A low arm turns on the floor about a vertical axis and carries an X-ray stand at its outer end. Two upright side members give it depth; this is one of them. Datum: floor level at the turning axis, distances along the member.

- Outer end: carries the stand's seat plate, underside 153 mm up, from 810 to 1,290 mm out.
- Inner end: joins a 25.4 mm foot plate, top face 103 mm up, and at 21 mm out a bar 76 mm high whose top is 98 mm up.
- Between them: carries a tread plate, underside 250 mm up from 790 to 592 mm out, then sloping down to 98 mm up at 243 mm out. These are the corners before rounding: the underside has a radius of 250 mm at the upper knee and 810 mm at the lower, and the plate ends about 180 mm out, 105 mm up. Staff step on it with 1,000 N.
- Inner face: a bottom plate, 20 to 36 mm up, and a cross rib about 720 mm out are welded on.
- Bending at 146 mm out, where the pivot's bearing ends: 6.3 kN m, shared by both members.
- Two M5 cover posts at 1,152 mm out, 38 and 70 mm up.
- The arm sags 3 mm; keep 15 mm off the floor.
- 240 a year.

The member has to be deep where the tread is high and shallow over the pivot, so I cut it as one outline from 15.9 mm S355 plate. Plasma cutting makes that shape without a tool, and S355 welds well to the plates around it.

The critical section is at the bearing's edge, 81 mm deep. Half of 6.3 kN m over 15.9 × 80.8² / 6 = 17,300 mm³ gives 182 MPa for this plate alone. That is about half the yield strength, before the foot plate helps.

The upper edge follows the tread's slope, with large radii at both knees, so the tread rests on the web itself and needs no brackets. Beyond 810 mm the edge drops to 153 mm and takes the seat plate. The lower edge runs straight at 20 mm, which leaves 17 mm after the sag. The two post holes are tapped M5 through the plate, drilled in a jig. The lower one comes out on the inner face at 35.5 to 40.5 mm up, right at the bottom plate's upper edge, and a weld there would close it. So I have the weld along that edge left out for 30 mm, centred on 1,152 mm out, which keeps it 12.5 mm clear of the hole on each side. Blind holes would need no gap, but the left and right members would then be two different parts.

The part in CadQuery (millimetres):

```python
"""Swing web. Its upper edge follows the tread plate.
It is drawn lying flat: x = 0 is level with the turning axis and -x runs outward, y is the height above the floor, z the thickness."""

import math
import cadquery as cq

T6 = 6.35
T13 = 12.7
T16 = 15.88
T19 = 19.05
T25 = 2 * T13
WALL = 4
SKIRT = 6                                      # a cover is formed this far past its rim
SEAT = 1
RING_W = 40
RING_SEAT = 2
RING_H = RING_W - RING_SEAT
GEAR_W = 27
GEAR_RECESS = 2
GEAR_Z = RING_H - GEAR_RECESS
Z1_FACE = T16 - SEAT + GEAR_W + GEAR_Z
FOOT_TOP = Z1_FACE + T25
Z2_FACE = 172
TREAD_POST = 78
SWING_TAPER = 5.4
SWING_LOW = FOOT_TOP + WALL
SWING_HIGH = Z2_FACE + TREAD_POST + T6 + WALL
RAMP_X, RAMP_R = (-585, -235), (260, 800)      # the ramp's upper and lower knee
RAMP = math.degrees(math.atan2(SWING_HIGH - SWING_LOW, RAMP_X[1] - RAMP_X[0]))
WEB_Y = 228
WEB_Z = 20
FOOT_X = -1135
FOOT_SCREWS = (38, 70)
FOOT_ALONG = FOOT_X * math.cos(math.radians(SWING_TAPER)) - (WEB_Y + SKIRT) * math.sin(math.radians(SWING_TAPER))

WEB_LOW = FOOT_TOP - 5

low, high, deck, taper = WEB_LOW, Z2_FACE - T19, Z2_FACE + TREAD_POST, math.radians(SWING_TAPER)
knee = RAMP_X[0] - (WALL + T6) * math.tan(math.radians(RAMP / 2)) - T16 * math.sin(taper) - 0.2
heel, end = knee + (deck - low) / math.tan(math.radians(RAMP)), -WEB_Y * math.sin(taper)

# corners (x, y, radius)
corners = [(-1290, WEB_Z, 20), (end, WEB_Z, 0), (end, low, 0), (heel / math.cos(taper), low, RAMP_R[1] - 40), (knee / math.cos(taper), deck, RAMP_R[0] - 5),
           (-790, deck, 20), (-810, high, 0), (-1290, high, 0)]

part = cq.Workplane("XY").polyline([(x, y) for x, y, _ in corners]).close().extrude(T16)
for x, y, radius in corners:
    if radius:
        part = part.edges(cq.selectors.NearestToPointSelector((x, y, T16 / 2))).fillet(radius)

# The 5 mm holes stand for M5 threads.
part = (
    part.faces(">Z").workplane(origin=(0, 0, 0))
    .pushPoints([(FOOT_ALONG, z) for z in FOOT_SCREWS])
    .hole(5)                                   # the bottom plate's weld is left out for 30 at the lower hole
)

result = part
```
